- Holds three round plug connectors on an actuator's housing and joins their metal shells to earth.
- Positions: x across, y up, from the output axis.
- Shells, pressed in from the front: barrel 10 mm at (−14.7, 35); barrels 7 mm at (4.5, 34) and (16.5, 34). Each has a knurl 1.52 mm long, 0.09 mm over the barrel size, under a collar.
- M3 screws into the housing at (−4.8, 29.4), (10.4, 39.6) and (−2.2, 39.4); the last also clamps the earth tab.
- Housing face behind it: plastic, 47.7 mm wide, from y 23.8 to 44.3. O-rings round the barrels lie in open seats there, up to 12.7 mm across, and must be kept in.
- Plug nuts are tightened and pulled by hand. Splashes; 2,000 a year.

One conducting sheet does both jobs: it carries the shells and ties them to the earth tab without a wire. Stainless 304 stays bright under splashes with no coating that would insulate the contact.

The thickness is 1.52 mm, the length of the knurls, so each shell grips through the whole sheet. The seats are reamed to the barrel sizes, 10 and 7 mm, since a laser edge is too rough for a press fit of 0.09 mm. The screw holes are 3.4 mm.

The outline is 45 × 16.5 mm with 3 mm corners, centred at y 34.5. It covers all three O-ring seats and stays more than 1 mm inside the housing's edges. The least metal is 1.45 mm, between a screw hole and the edge.

It needs no bends, so cutting, reaming and tumbling finish it.

The model, in build123d:

```python
"""Connector plate."""

from collections import namedtuple
from build123d import *

M3_PASS = 3.4
PANEL_W, PANEL_H, PANEL_R, PANEL_T, PANEL_Y = 45, 16.5, 3, 1.52, 34.5
M12_SQUARE = 3.5
M8_WIDE, M8_WIDE_Y, M8_NARROW, M8_NARROW_Y = 3.4, 0.5, 2.15, -1.45
M12_CONTACTS = [(i * M12_SQUARE / 2, j * M12_SQUARE / 2) for i, j in ((1, -1), (1, 1), (-1, 1), (-1, -1))]
M8_CONTACTS = [(side * span / 2, y) for side in (1, -1) for span, y in ((M8_WIDE, M8_WIDE_Y), (M8_NARROW, M8_NARROW_Y))]
Connector = namedtuple("Connector", "at thread barrel collar length core contacts male")
SUPPLY = Connector(at=(-14.7, 35), thread=12, barrel=10, collar=14, length=11, core=8, contacts=M12_CONTACTS, male=True)
BUS_IN = Connector(at=(4.5, 34), thread=8, barrel=7, collar=9.6, length=9, core=5.2, contacts=M8_CONTACTS, male=True)
BUS_OUT = BUS_IN._replace(at=(16.5, 34), collar=10.4, male=False)
CONNECTORS = [SUPPLY, BUS_IN, BUS_OUT]
EARTH_AT = (-2.2, 39.4)
PANEL_SCREWS = [(-4.8, 29.4), (10.4, 39.6)]
INSERTS = PANEL_SCREWS + [EARTH_AT]
UP = (Align.CENTER, Align.CENTER, Align.MIN)


def bores(places, d, z0, z1):
    with Locations(*[(x, y, min(z0, z1)) for x, y in places]):
        Cylinder(d / 2, abs(z1 - z0), align=UP, mode=Mode.SUBTRACT)


with BuildPart() as plate:
    with BuildSketch(), Locations((0, PANEL_Y)):
        RectangleRounded(PANEL_W, PANEL_H, PANEL_R)
    extrude(amount=PANEL_T)
    for c in CONNECTORS:
        bores([c.at], c.barrel, 0, PANEL_T)
    bores(INSERTS, M3_PASS, 0, PANEL_T)

result = plate.part
```
